The solar housing of our buoy stands on four corner feet, and one of them must stop it from going on a quarter turn out. Design that foot. Positions are u outward along the corner's diagonal from the buoy's axis, and v across it, in mm.

The deck has M12 studs at (470, ±50), (610, −65) and (610, 105). At the other corners the last stud is at v = 65. Their weld collars are 15.5 across, and their nuts' washers 35. A tie rod's M20 nut, on a 37 mm washer, sits on the deck at (470, 0).

The housing's corner wall is welded on top along u = 549, from v = −178 to 178. Inside it a rib is welded on at v = 0, from u = 499. Outside, a lifting eye at v = 30 reaches u = 652 and pulls up with 7.5 kN at u = 580. The well's flange ends at radius 405. Expect salt spray. 24 a year.

Bending under the lifting eye decides the plate. The outer studs are 170 mm apart, with the eye 95 mm from one and 75 mm from the other, so 7.5 kN gives 7,500 × 95 × 75 / 170 = 314 N·m. A strip 130 mm wide in 12.7 mm plate has 3,500 mm³ and sees 90 MPa. For 316 that is well under yield.

The foot's outline and its 50 mm hole are cut by laser. It is widest, 414 mm, near the wall, so the whole 356 mm weld lies on it. From there it narrows towards the tip and towards the heel, which stays 25 mm off the well's flange. Corners are rounded by 15 mm.

A 50 mm hole clears the tie rod's nut and washer, so the housing lifts off while the rod stays tight. The stud holes are 20 mm, to drop over the collars, and the wide washers bridge them. They leave 2.25 mm of play each way, which the housing's welds can use up as they shrink, so they are drilled after welding, from the template that places the deck's studs. The 40 mm offset of one hole is far more than that play, so the housing fits one way only.

CAD program (CadQuery, mm):

```python
"""Keyed foot."""

import cadquery as cq

HEAVY = 12.7
ROD_R = 470
ARM_WIDEST = (535, 212)
ARM_TIP = (675, 105)
ARM_ROUND = 15
OUTER_STUD, INNER_STUD, FOOT_HOLE, NUT_ROOM = (610, 65), (ROD_R, 50), 20, 50  # the inner pair stands astride a tie rod
FOOT_KEY = 40
FOOT_HEEL = (430, 108)
FOOT_STUDS = [(u, side * v) for u, v in (INNER_STUD, OUTER_STUD) for side in (-1, 1)]
KEYED_STUDS = [*FOOT_STUDS[:-1], (OUTER_STUD[0], OUTER_STUD[1] + FOOT_KEY)]


def mirrored_arm(points):
    return [(u, -v) for u, v in points] + list(points[::-1])


result = (
    cq.Workplane("XY")
    .polyline(mirrored_arm([FOOT_HEEL, ARM_WIDEST, ARM_TIP]))
    .close()
    .extrude(HEAVY)
    .edges("|Z")
    .fillet(ARM_ROUND)
    .faces(">Z")
    .workplane(origin=(0, 0, 0))
    .pushPoints([(ROD_R, 0)])
    .hole(NUT_ROOM)
    .pushPoints(KEYED_STUDS)
    .hole(FOOT_HOLE)
)
```
